Metal dust from tumbling pellets must not escape between a glass jar and its screw cap, and this part makes the seal. Measured from the cap's flat floor, the jar's rim, 30 mm inside and 35 mm outside, comes to rest 1.25 mm up; the recess at the floor is 37.8 mm across and 1.5 mm high at its wall, and its roof then slopes inward at 45° to a 35.6 mm opening, through which the part is fitted and behind which it must stay when the jar is off. Jars are changed often at room temperature, the pellets strike whatever lies inside the rim, and ten pieces a year are enough.

A seal that is opened often has to spring back, so I use solid silicone of 40 Shore A, which takes little set. At 1.5 mm thick it is squeezed by 0.25 mm, a sixth of its thickness. Over the rim's 255 mm² that gives an estimated 140 N.

The diameter lies between two limits. At 37 mm it is 1.4 mm wider than the opening, so it has to be flexed in and then stays behind the lip. It is also 0.8 mm smaller than the recess, so it lies flat.

I keep it a full disc rather than a ring. It then covers the cap's floor against the pellets and leaves no inner edge where dust could creep under. A plain disc can be laser cut from stock sheet, with no mould to pay for.

CAD program (build123d, mm):

```python
"""Cap liner."""

from build123d import *

liner_d = 37
liner_t = 1.5

with BuildPart() as liner:
    with BuildSketch():
        Circle(liner_d / 2)
    extrude(amount=liner_t)

result = liner.part
```
